Six of these links hold the upper and lower frame of a 1,300 kg transformer together, one at the front and one at the rear of each core limb.

1. Each hooks over two steel pins of 19.8 mm diameter, 776 apart between centres, one above the other. The pins are welded in place, so they scatter by a few tenths. The upper frame can go on a little low; the screws that press on the coils then raise it until the links are taut.
2. The pins project 5.8 from the frame and have a 1 mm lead-in at the tip. The gap between the frame and the insulation on the limb is 6.
3. Insulation beside the link leaves a slot 38 wide.
4. Pull: 6.4 kN when two diagonal lifting points take the whole weight, plus about 2 kN of steady coil pressure.
5. All six should share the load, so their effective lengths must match.
6. Needed: 3,600 a year, for dry rooms.

A flat bar in tension is all that fits in a 6 mm gap. I take S235 flat, 35 x 6, which leaves 3 mm of play in the slot.

The eyes are 21, so that welded pins still enter: with the upper frame 1.2 low, each pin has 0.6 of play all round. They sit 774.8 apart. Under pull the outer edges of the eyes bear on the pins, and 774.8 + 21 equals 776 + 19.8, so the plate is just taut at the nominal pitch.

Beside an eye 14 x 6 = 84 mm² remain, and 8.4 kN gives 100 MPa. Each end runs 30 past the eye's centre, which leaves 19.5 of metal against tearing out.

The bar is sawn to length, and both eyes are drilled in one jig. That holds their distance alike from plate to plate, which matters more than the length of the bar. Paint protects it; the eyes stay bare, so that no paint thickness alters the fit.

The model, in OpenSCAD:

```openscad
// Tie plate. Hooks over a pin of the upper and of the lower frame; it carries the coils' pressure and the lifted weight.
// Drawn lying on its face: y is upright in the transformer, and the origin is midway between the eyes.

$fn = 96;

tie_w = 35;
tie_t = 6;
tie_end = 30;
insulator_z = 941;
upper_pin_z = insulator_z;  // the upper front tie pins also carry the HV insulators
lower_pin_z = 165;
tie_pin_hole = 20;
tie_pin_play = 0.2;
tie_eye = 21;
tie_pin_d = tie_pin_hole - tie_pin_play;
tie_span = upper_pin_z - lower_pin_z - tie_eye + tie_pin_d;

module tie() {
    linear_extrude(tie_t)
        difference() {
            square([tie_w, tie_span + 2 * tie_end], center = true);
            for (y = [-tie_span / 2, tie_span / 2])
                translate([0, y])
                    circle(d = tie_eye);
        }
}

tie();
```
